- Passes the twist of a mower's frame edge into the floor sheet that spans the frame.
- Datum: the machine's centre line and the ground, seen from the front.
- Edge member: an upright tube face at 294 mm from the centre line, heights 55 to 135, with 3 mm corner radii. A side plate stands on it with its inner face at 295.
- Floor sheet: 2 mm thick, underside at height 158, 190 mm from front to rear, welded to the side plate in the corner.
- Bulkhead: the floor sheet's front edge, folded up to height 483 across the whole frame. It carries the moment to the other side. The middle of this piece's thickness lies 8 mm behind the bulkhead's rear face.
- Load: 200 N m about the direction of travel, when a track lands at 3 g. Assume one piece takes it all.
- Grass is thrown through the space between and below, so block as little of it as possible.
- 600 a year.

The moment has to turn a corner from an upright face to a level one. A flat web in the plane of the moment does this with the least metal, so I cut it from 3 mm S355 by laser with no bends.

It is welded to the flat of the tube from height 58 to 132. On that 74 mm the load gives 200,000 / (3 x 74² / 6) = 73 MPa. Along the floor it runs 100 mm inward, and the moment passes into the sheet over that length. The web therefore tapers to 12 mm at its inner end, and the sloping free edge leaves the grass its way.

The flat floor can't carry the moment across by itself: 200,000 / (190 × 2² / 6) = 1,580 MPa. The bulkhead does that, standing on edge, so the web must be welded close behind it and not farther back under the open floor.

The lower edge starts 3 mm up, where the tube's corner radius ends. A 4 mm cut across the top outer corner clears the weld between floor and side plate.

The model, in FreeCAD:

```python
"""Gusset."""

import math
import FreeCAD as App
import Part
from FreeCAD import Vector

FRAME_X, PLATE_T = 298, 3
INNER_X = FRAME_X - PLATE_T
FRAME_LOW = 55
TRAY_T = 2
TRAY_Z = 160
TUBE_R = 3
SILL = (20, 80)
SILL_X = 304
SILL_TOP, SILL_IN = FRAME_LOW + SILL[1], SILL_X - SILL[0] / 2
GUSSET_W = 100


def outline(y, *points):
    """A closed outline in the XZ plane at y; a third number rounds that corner."""
    stops = []
    for k, point in enumerate(points):
        here, before, after = (Vector(p[0], y, p[1]) for p in (point, points[k - 1], points[(k + 1) % len(points)]))
        if len(point) == 2:
            stops.append((here,))
            continue
        u, v, r = (before - here).normalize(), (after - here).normalize(), point[2]
        half = math.acos(u.dot(v)) / 2
        stops.append((here + u * (r / math.tan(half)),
                      here + (u + v).normalize() * (r / math.sin(half) - r),
                      here + v * (r / math.tan(half))))
    edges = []
    for stop, following in zip(stops, stops[1:] + stops[:1]):
        if len(stop) == 3:
            edges.append(Part.Arc(*stop).toShape())
        if (stop[-1] - following[0]).Length > 1e-6:
            edges.append(Part.LineSegment(stop[-1], following[0]).toShape())
    return Part.Face(Part.Wire(edges))


under, low = TRAY_Z - TRAY_T, FRAME_LOW + TUBE_R
profile = outline(-PLATE_T / 2,
                  (SILL_IN - 14, low, 6), (SILL_IN, low), (SILL_IN, SILL_TOP), (INNER_X, SILL_TOP + 3), (INNER_X, under - 4), (INNER_X - 4, under),
                  (INNER_X - GUSSET_W, under), (INNER_X - GUSSET_W, under - 12, 6))
gusset = profile.extrude(Vector(0, PLATE_T, 0))

result = gusset
Part.show(result)
```
